- Styling piece over each rear wheel of a toy car's body, to suggest sprung suspension. It carries no drive or wheel load.
- It sits on a flat wing, 1.6 mm thick. Datum: wing top, 1.5 mm ahead of the wheel axle, measured outward from the car's middle. The wing's flat top ends 42.9 mm out and 18.9 mm ahead of the datum.
- The wing has two 2.4 mm holes, 40 mm out and 5.5 mm before and behind the datum. Screws of 2.2 x 8 mm come up from below.
- The canopy's flank rises 24 mm out. The tyre begins 46.5 mm out, with its top 4.5 mm below the wing.
- Children will pull at it: 90 N must not bring it off. No sharp points or edges.
- One left and one right on each car, so 200,000 a year. Tooling money is short.

Left and right would normally mean two shapes. I make the piece symmetrical front to back, so the same moulding, turned half round, serves the other side and one tool does for both.

The form is a faceted bracket with two arms, round a dummy damper of 8.4 mm radius with raised rings that read as a coil. It starts 24.5 mm out, just clear of the canopy, and reaches 49.5 mm, over the edge of the tyre but well above it. Edges of the bracket and arms above the rim are blended by 0.8 mm for small hands. The rim's own edge stays square, and can be touched where the piece overhangs the wing, so it must be kept free of flash.

It is moulded in ABS, open underneath and hollowed to walls of about 1.6 mm, so the thick shapes don't sink. The flat rim is the parting line.

Three bosses take 2.2 x 8 mm screws from below, out of sight: two over the wing's holes, and one inside the damper, 30 mm out and level with the datum. Each screw has 8 - 1.6 = 6.4 mm in plastic, of which 4.6 mm is full thread and the rest its point. On the outer two alone, a pull straight above them gives each 45 N. But 90 N at the damper's inner end pries the piece up over their bosses' outer edge, 42.2 mm out: 90 x 17.7 / 2.2 = 724 N, or 362 N a screw. The thread strips in ABS at about 3.14 x 1.9 x 4.6 mm x 20 MPa = 550 N at best, and I count on half of that, 275 N.

So the outer two alone miss the 90 N, by about a quarter: I can count on 90 x 275 / 362 = 68 N there. That is why the third screw sits inside the damper. It takes 90 x 17.7 / 12.2 = 131 N at most, under half of what I count on; the hold is to be tested. Its pilot is 6.8 mm deep, which clears the screw's point by 0.4 mm and leaves 1.1 mm of the damper's skin above it. The wing has no hole for this screw yet: I ask its designer for one more of 2.4 mm, 30 mm out and level with the datum.

CAD program (FreeCAD, mm):

```python
"""Shoulder."""

import math
import FreeCAD as App
import Part
from FreeCAD import Vector

WALL = 1.6
DRAFT, BORE_DRAFT = 1, 0.6
SMALL_PILOT = 1.8
SMALL_BOSS_D = 4.6
TOLERANCE = 1e-7


SHOULDER = [(49.6, 11.5, -3), (37.4, 11.5, -3), (49, 11, 12.5), (38, 8, 9.5)]  # x, half length, height on the wing
SHOULDER_ARM = [(49.6, 10.5, -3), (49.6, 12, -3), (38.5, 23, -3), (29, 21.5, -3), (29, 13.5, -3), (37.4, 7, -3),
                (49, 10.8, 12.4), (38, 8, 9.4), (37.7, 21.5, 2.4), (30.4, 20, 2), (30.4, 14.5, 2)]
DAMPER_R, DAMPER_X, DAMPER_RINGS = 8.4, (24.4, 40), (25.3, 27.4, 29.5, 35.8)
SHOULDER_SCREWS = [(40, -5.5), (40, 5.5)]
DAMPER_SCREW = (30, 0)  # holds against a pull at the damper's inner end, which would pry the outer two loose
SLOPE = math.tan(math.radians(DRAFT))
AXIS = Vector(1, 0, 0)


def drafted(x0, y0, x1, y1, root, tip):
    """An oblong drawn out from root to tip with draft."""
    rings = []
    for z, by in [(root, 0), (tip, abs(tip - root) * SLOPE)]:
        a, b, c, d = x0 + by, y0 + by, x1 - by, y1 - by
        rings.append(Part.makePolygon([Vector(a, b, z), Vector(c, b, z), Vector(c, d, z), Vector(a, d, z), Vector(a, b, z)]))
    return Part.makeLoft(rings, True, True)


def posts(spots, d, root, tip, draft=DRAFT):
    """Round bosses from root to tip, d across at the tip."""
    height, way = abs(tip - root), Vector(0, 0, 1 if tip > root else -1)
    grown = d / 2 + height * math.tan(math.radians(draft))
    return [Part.makeCone(grown, d / 2, height, Vector(x, y, root), way) for x, y in spots]


def pilots(spots, d, mouth, floor):
    """Holes for tapping screws, d across at the mouth, with a little draft."""
    return posts(spots, d - 2 * abs(floor - mouth) * math.tan(math.radians(BORE_DRAFT)), mouth, floor, BORE_DRAFT)


def trimmed(solid, ends, by=0):
    """What is left of a solid behind planes, each a point and its way out."""
    for point, way in ends:
        beyond = Part.makeBox(400, 400, 400, Vector(-200, -200, 0))
        beyond.Placement = App.Placement(point - way * by, App.Rotation(Vector(0, 0, 1), way))
        solid = solid.cut([beyond], TOLERANCE).Solids[0]
    return solid


def sides(corners):
    """The planes round the convex solid over these corners, each a point and its way out."""
    ends = []
    for a in corners:
        for b in corners:
            for c in corners:
                way = (b - a).cross(c - a)
                if way.Length < 1e-6:
                    continue
                way.normalize()
                if any((p - a).dot(way) > 1e-6 for p in corners):
                    continue
                if not any(way.isEqual(known, 1e-6) for _, known in ends):
                    ends.append((a, way))
    return ends


def faceted(corners, by=0, blend=0):
    """The convex solid over these corners, with its faces set in and its edges blended."""
    block = Part.makeBox(100, 100, 100, Vector(0, -50, -50))
    solid = trimmed(block, sides(corners), by + blend)
    if blend:
        solid = solid.makeOffsetShape(blend, 1e-4, inter=True, join=0).Solids[0]
    return solid


def damper(by):
    return Part.makeCylinder(DAMPER_R - by, DAMPER_X[1] - DAMPER_X[0] - by, Vector(DAMPER_X[0] + by, 0, -0.5), AXIS)


def mirrored(solid):
    return solid.mirror(Vector(0, 0, 0), Vector(0, 1, 0))


def make_shoulder():
    """A faceted bracket round a dummy damper; the same piece serves both sides."""
    block = [Vector(x, side * t, f) for x, t, f in SHOULDER for side in (1, -1)]
    bridge = [Vector(x, side * t, f) for x, t, f in SHOULDER_ARM for side in (1, -1) if x >= SHOULDER[1][0]]
    wing = [Vector(*corner) for corner in SHOULDER_ARM]
    underside = [(Vector(0, 0, -2), Vector(0, 0, -1))]
    body = trimmed(faceted(block, blend=0.8), underside)
    arm = trimmed(faceted(wing, blend=0.8), underside)
    hollow = faceted(wing, WALL)

    shoulder = body.multiFuse([arm, mirrored(arm), damper(0)], TOLERANCE)
    rings = [Part.makeTorus(DAMPER_R - 0.1, 0.95, Vector(x + 0.2, 0, -0.5), AXIS) for x in DAMPER_RINGS]
    shoulder = shoulder.multiFuse(rings, TOLERANCE)

    pocket = damper(WALL).common(drafted(DAMPER_X[0] + WALL, -9, DAMPER_X[1] - 3, 9, -1, 10))
    shoulder = shoulder.cut([faceted(bridge, WALL), hollow, mirrored(hollow), pocket], TOLERANCE)

    inside = faceted(block, WALL / 2)
    bosses = [post.common(inside) for post in posts(SHOULDER_SCREWS, SMALL_BOSS_D - 0.2, 11, 0)]
    bosses += posts([DAMPER_SCREW], SMALL_BOSS_D - 0.2, 7, 0)  # its root ends within the damper's skin
    shoulder = shoulder.multiFuse(bosses, TOLERANCE)
    bores = pilots(SHOULDER_SCREWS, SMALL_PILOT, 0, 7.6) + pilots([DAMPER_SCREW], SMALL_PILOT, 0, 6.8)
    shoulder = shoulder.cut(bores, TOLERANCE)

    shoulder = shoulder.common([drafted(DAMPER_X[0] + 0.1, -40, 60, 40, 0, 20)], TOLERANCE)
    return shoulder.removeSplitter()


result = make_shoulder()
Part.show(result)
```
